This arm joins drive wheel, front castor and frame pivot on a pallet robot's right side as seen from its front, which is the left when one faces forward. Positions are forward and up from the wheel's axis, in mm. The pivot hub is at 275, −16 (54 spigot, six M6 on 67). The castor's 135 × 110 steel plate is centred at 445, top at 60, and takes M10 screws; the castor stands 18 inboard of the arm's mid-plane and trails 45. An M10 roller sits at −40, 82 and an M10 stop pin at −100, −16. Gearbox (six M6 on 90) and motor (four M5 on 98), both with 70 spigots, face each other 20 apart; a clamp screw between them, 12.5 behind the axis and 9 from the motor's face, needs a key from below. A read head with two M4, 28 apart, sits 64 above the axis. The wheel turns 4 outboard, its encoder ring 2. The pivot brings up to 6 kN. Dusty halls; 150 a year.

Motor and gearbox set the thickness at 20 mm. The outline is laser-cut from 6061-T6 plate; then the spigot bores and the castor's seat are machined, because they must be true to each other.

With the castor trailing forward, it pushes up with 6 × 275 / 490 = 3.4 kN. At the nearest screw hole, 90 mm back, that makes 303 N m. The plate is about 49 mm deep there and sees roughly 65 MPa with the hole taken out.

Turned inboard, the castor pulls 63 mm off the mid-plane. Its 3.7 kN then twists with 234 N m, and a single row of screws has only 10 mm of leverage to the plate's edge. Three M10 threads, 22 mm deep, take 3.7 × 53 / (3 × 10) = 6.5 kN each.

The gearbox screws' heads are sunk 7 mm so that the motor covers them. A 6 mm hole from below reaches the clamp screw. Left open, 36 mm above the floor, it would let dust in between motor and gearbox, so a ribbed 6 mm polyethylene plug is pushed in once the screw is tight. It is levered out by its head when the motor has to come off.

The model, in CadQuery:

```python
"""Right rocker. The origin is on the wheel's axis, in the gearbox's seat; x runs backward, y up and z outboard, so the castor lies toward -x, the sign of `ahead`.
The outline's (y, z) points count backward from the axis and up from the floor."""

from math import cos, radians, sin, tan
import cadquery as cq

CASTOR_AT = (364, 445)
CASTOR_H = 150
CASTOR_PLATE = (110, 135)
SEAT_T = 10
WHEEL_R = 100
GEAR_PCD = 90
CLAMP_AT, KEY_WAY = (12.5, -5, 9), 6
MOTOR_PCD = 98
PILOT_D = 70
PIVOT_Y = -275
PIVOT_Z = 84
ROCKER_T, ROCKER_R, ROCKER_BACK, ROCKER_NOSE, SEAT_STEP, SEAT_BOLTS = 20, 64, 144, (40, 52), 6, (-45, 0, 45)
PIVOT_PILOT = 54
PIVOT_FLANGE = (78, 10)
PIVOT_PCD = 67
LINK_AT = (40, 182)
LUG_R = 16
PIN_Y = 100
PITCH = {3: 0.5, 4: 0.7, 5: 0.8, 6: 1, 8: 1.25, 10: 1.5}
CLEAR = {3: 3.4, 4: 4.5, 5: 5.5, 6: 6.6, 8: 9, 10: 11}
ACROSS = (-1, 1)


def ring(count, pcd, start=0):
    return [(pcd / 2 * cos(radians(start + 360 * k / count)), pcd / 2 * sin(radians(start + 360 * k / count))) for k in range(count)]


def outline(path, radii):
    """A closed outline with rounded corners."""
    corners = [cq.Vector(x, y) for x, y in path]
    start = (corners[-1] + corners[0]) * 0.5
    points = [start, *corners, start]
    line = cq.Workplane("XY").moveTo(start.x, start.y)
    for before, corner, after, radius in zip(points, points[1:], points[2:], radii):
        come, go = (corner - before).normalized(), (after - corner).normalized()
        back = radius * tan(come.getAngle(go) / 2)
        first, last = corner - come * back, corner + go * back
        line = line.lineTo(first.x, first.y)
        if radius:
            line = line.tangentArcPoint((last.x, last.y), relative=False)
    return line.close()


def tap(plane, spots, d, depth):
    """A blind thread, drilled three pitches deeper."""
    thread = plane.pushPoints(spots).circle(d / 2).extrude(depth)
    drill = plane.pushPoints(spots).circle((d - PITCH[d]) / 2).extrude(depth + 3 * PITCH[d])
    return thread.union(drill)


HEAD_SEAT, HEAD_BOLTS = ROCKER_R, [(x, -ROCKER_T / 2) for x in (-14, 14)]
SEAT_LEVEL = CASTOR_H + SEAT_T - WHEEL_R


def rocker_spot(ahead, y, z):
    return -ahead * y, z - WHEEL_R


def castor_end(end, stock):
    """The corners (y, z, radius) round a castor's seat, from the back over the tip to the step; `stock` is left on the seat."""
    seat, (tip, heel) = CASTOR_H + SEAT_T, (end * (CASTOR_AT[1] - s * CASTOR_PLATE[1] / 2) for s in ACROSS)
    return [(heel - end * 20, seat + ROCKER_NOSE[1], 60), (tip, seat + ROCKER_NOSE[0], 10), (tip, seat - stock, 0), (heel, seat - stock, 0), (heel, seat - SEAT_STEP, 0)]


def rocker_outline(ahead, stock=0):
    r, tail, belly, (y, z) = ROCKER_R, PIN_Y + 18, PIVOT_Z - PIVOT_FLANGE[0] / 2, LINK_AT
    lug = [(y + LUG_R, WHEEL_R + r / 2, 12), (y + LUG_R, z + LUG_R, 15), (y - LUG_R, z + LUG_R, 15), (y - LUG_R, WHEEL_R + r, 3)]
    top = [(tail, PIVOT_Z + 18, 14), *lug, (-r / 2, WHEEL_R + r, 12), (-WHEEL_R, ROCKER_BACK, 60), (PIVOT_Y + 20, ROCKER_BACK, 60)]
    under = [(PIVOT_Y - 37, belly, 30), (PIVOT_Y + 35, belly, 30), (-r - 10, belly + 9, 30), (-r / 2, WHEEL_R - r, 30), (r / 2, WHEEL_R - r, 30), (r + 8, PIVOT_Z - 22, 30), (tail, PIVOT_Z - 18, 14)]
    path = top + castor_end(-1, stock) + under
    return outline([rocker_spot(ahead, y, z) for y, z, _ in path], [radius for *_, radius in path])


def pivot_bolts(ahead):
    x, y = rocker_spot(ahead, PIVOT_Y, PIVOT_Z)
    return [(x + dx, y + dy) for dx, dy in ring(6, PIVOT_PCD)]


def chamfered_bore(at, d):
    points = [(0, 0), (d + 1, 0), (d, -0.5), (d, 0.5 - ROCKER_T), (d + 1, -ROCKER_T), (0, -ROCKER_T)]
    section = cq.Workplane("XZ", origin=(*at, 0)).polyline([(across / 2, z) for across, z in points]).close()
    return section.revolve(360, (0, 0), (0, 1))


ahead = -1

inner_face = cq.Workplane("XY", origin=(0, 0, -ROCKER_T))
castor_seat = cq.Workplane("ZX", origin=(ahead * CASTOR_AT[1], SEAT_LEVEL, -ROCKER_T / 2))
head_seat = cq.Workplane("XZ", origin=(0, HEAD_SEAT, 0))
key_way = cq.Workplane("XZ", origin=(CLAMP_AT[0], 0, CLAMP_AT[2] - ROCKER_T))

result = (
    rocker_outline(ahead)
    .extrude(-ROCKER_T)
    .cut(chamfered_bore((0, 0), PILOT_D))
    .cut(chamfered_bore(rocker_spot(ahead, PIVOT_Y, PIVOT_Z), PIVOT_PILOT))
    .pushPoints(ring(6, GEAR_PCD) + pivot_bolts(ahead))
    .hole(CLEAR[6])
    .cut(inner_face.pushPoints(ring(6, GEAR_PCD)).circle(11 / 2).extrude(7))
    .pushPoints([rocker_spot(ahead, PIN_Y, PIVOT_Z), rocker_spot(ahead, *LINK_AT)])
    .hole(10)
    .cut(tap(inner_face, ring(4, MOTOR_PCD, 45), 5, 12))
    .cut(tap(castor_seat, [(0, along) for along in SEAT_BOLTS], 10, 22))
    .cut(tap(head_seat, HEAD_BOLTS, 4, 10))
    .cut(key_way.circle(KEY_WAY / 2).extrude(ROCKER_R))  # for the clamp screw's key; a push-in plug then keeps dust out
)
```
